A control panel on a robot's deck must keep out splashes to IP54, and needs a seal beneath it. The panel is 58 x 220 mm with 4 mm corner radii. Four M3 standoffs, 4.2 mm across, stand at 49 x 210 mm and hold it 1.5 mm above the deck. From the panel's centre, the deck's opening measures 43 x 194 mm. Switches and wiring hang through it, and so do two ribs 160 mm long, whose outer faces are 20 mm either side of the long centre line. The panel also has four unused 6.5 mm holes at 16 x 181 mm, which lie over the opening and must be closed from below. The panel comes off for service, and the seal should come with it. 150 are needed each year.

The seal has to fill a 1.5 mm gap that the standoffs fix, so its free thickness sets the squeeze. Closed-cell foam of 2.5 mm is pressed by 40%, enough to follow folded sheet without bowing the panel much between its four screws.

The outline copies the panel, and 4.2 mm holes let the standoffs through. I make the window 43 mm wide like the deck's opening, which leaves 7.5 mm of foam along each side. Its length is 166 mm, not 194. That still clears the 160 mm ribs, and the foam left at each end covers the unused holes, which begin 87 mm from the centre. No separate plugs are needed.

The foam is self-adhesive and sticks to the panel, so it lifts off with it, and the adhesive also holds the ends that have no deck below them. It is laser cut from sheet, with no tool to pay for.

CAD program (build123d, mm):

```python
"""Panel gasket. Self-adhesive; it stays on the panel."""

from build123d import *

PANEL = (58, 220, 2)
PANEL_SCREWS = (49, 210)
PANEL_GASKET_T = 2.5
PANEL_WINDOW, GASKET_WINDOW_L = (43, 194), 166  # the deck is open under the panel's unused holes, and the gasket blanks them
STANDOFF_D = {3: 4.2, 4: 7.1}
CUT = Mode.SUBTRACT

with BuildPart() as gasket:
    with BuildSketch():
        RectangleRounded(*PANEL[:2], 4)
        RectangleRounded(PANEL_WINDOW[0], GASKET_WINDOW_L, 2, mode=CUT)
        with GridLocations(*PANEL_SCREWS, 2, 2):
            Circle(STANDOFF_D[3] / 2, mode=CUT)
    extrude(amount=PANEL_GASKET_T)

result = gasket.part
```
